An encoder has to be centred on the end of a coupling housing and sealed to it. Design the piece that joins them. The housing's rear face is the datum.

The housing has a 74 mm bore, 7 deep, an end face 91 across, and four M3 threads, 8 deep, on an 83 circle at 0° and 90°. The encoder has a 50 mm pilot, 3 long, and a 58 mm synchro flange, 3 thick. Three bought clamps with M3 screws hold that flange, evenly spaced on a 66 circle. The encoder's seat must lie 4 behind the datum, so that its shaft meets the coupling.

Misalignment shortens the coupling's life. Coolant reaches the outside, and both joints must hold IP65. 2,000 a year.

Centring decides this part: spigot and encoder seat must share one axis. Turned from 6061 bar, both are cut in the same chucking. At 2,000 a year a plain disc does not need a casting die.

The disc is 92 across and 4 thick, with a 73.96 spigot, 5 long, and a 50 mm bore for the pilot. Two O-rings of 1.5 mm seal it. One sits in a groove round the spigot. The other sits in a recess 1.2 deep round the bore, where the encoder's flange squeezes it.

The clamps' M3 threads run 6 deep into the spigot, where the metal is 9 thick, so they stay blind. They pass the spigot's groove with 1.3 mm of wall. The four fixing screws are countersunk and lie flush beside the clamps.

The part in CadQuery (millimetres):

```python
"""Encoder plate."""

from math import radians, tan
import cadquery as cq

SPIGOT_PLAY = 0.04
PITCH = {2.5: 0.45, 3: 0.5, 4: 0.7, 5: 0.8, 8: 1.25, 12: 1.75}
CLEAR = {2.5: 2.9, 3: 3.4, 4: 4.5, 5: 5.5, 8: 9}
DRILL_POINT = 118
BIG_CORD, SMALL_CORD = 2, 1.5
RECESS_L = 5
PLATE_D = 92
PLATE_T = 4
PLATE_SPIGOT = 74
PLATE_CIRCLE = 83
ENCODER_PILOT = 50
CLAMP_CIRCLE, CLAMP_ANGLE = 66, 125


def half_section(*points):
    """Corners (radius, z)."""
    return cq.Workplane("XZ").polyline(points).close()


def band(inner, outer, z0, z1):
    """Half section of a plain ring."""
    return cq.Workplane("XZ").moveTo((inner + outer) / 2, (z0 + z1) / 2).rect(outer - inner, abs(z1 - z0))


def facing_rear(z):
    return cq.Plane(origin=(0, 0, z), xDir=(1, 0, 0), normal=(0, 0, -1))


def cord_groove(diameter, middle, cord):
    """Floor, rim and flanks of the groove for an O-ring in a spigot: 20% squeeze, 75% fill."""
    width = 2.7 if cord == BIG_CORD else 2
    return diameter / 2 - 0.8 * cord, diameter / 2 + 1, middle - width / 2, middle + width / 2


def tap_drill(size, depth, pitch=None):
    """Diameter and full depth of the core hole under a thread."""
    pitch = pitch or PITCH[size]
    return round(size - pitch, 2), round(depth + 2 * pitch, 1)


def tapped_hole(size, depth, pitch=None):
    """A thread at its major diameter, with the core hole and the drill's point below it."""
    core, drilled = tap_drill(size, depth, pitch)
    point = core / 2 / tan(radians(DRILL_POINT / 2))
    section = half_section((0, 0), (size / 2, 0), (size / 2, -depth), (core / 2, -depth), (core / 2, -drilled), (0, -drilled - point))
    return section.revolve(360, (0, 0), (0, 1)).val()


PLATE_SPIGOT_R = (PLATE_SPIGOT - SPIGOT_PLAY) / 2
PLATE_OUTSIDE = [(PLATE_SPIGOT_R - 0.3, RECESS_L), (PLATE_SPIGOT_R, RECESS_L - 0.3), (PLATE_SPIGOT_R, 0), (PLATE_D / 2 - 0.4, 0), (PLATE_D / 2, -0.4), (PLATE_D / 2, 0.4 - PLATE_T), (PLATE_D / 2 - 0.4, -PLATE_T)]
PILOT_GROOVE = (ENCODER_PILOT / 2, ENCODER_PILOT / 2 + 2, -PLATE_T, 0.8 * SMALL_CORD - PLATE_T)  # the encoder's flange squeezes its O-ring
PLATE_INSIDE = [(PILOT_GROOVE[0], RECESS_L), (PILOT_GROOVE[0], PILOT_GROOVE[3] + 0.3), (PILOT_GROOVE[0] + 0.3, PILOT_GROOVE[3]), (PILOT_GROOVE[1], PILOT_GROOVE[3]), (PILOT_GROOVE[1], -PLATE_T)]
PLATE_GROOVE = cord_groove(PLATE_SPIGOT, RECESS_L / 2, SMALL_CORD)
CLAMP_THREAD, PLATE_COUNTERSINK = 6, 6.8

plate = (
    half_section(*PLATE_OUTSIDE, *PLATE_INSIDE[::-1])
    .revolve(360, (0, 0), (0, 1))
    .cut(band(*PLATE_GROOVE).revolve(360, (0, 0), (0, 1)))
)
rear = cq.Workplane(facing_rear(-PLATE_T))
plate = (
    plate.copyWorkplane(rear)
    .polarArray(PLATE_CIRCLE / 2, 0, 360, 4)
    .cskHole(CLEAR[3], PLATE_COUNTERSINK, 90)
)
clamp_holes = rear.polarArray(CLAMP_CIRCLE / 2, -CLAMP_ANGLE, 360, 3).eachpoint(
    lambda place: tapped_hole(3, CLAMP_THREAD).moved(place), True
)
for clamp_hole in clamp_holes.vals():
    plate = plate.cut(cq.Workplane(obj=clamp_hole))

result = plate
```
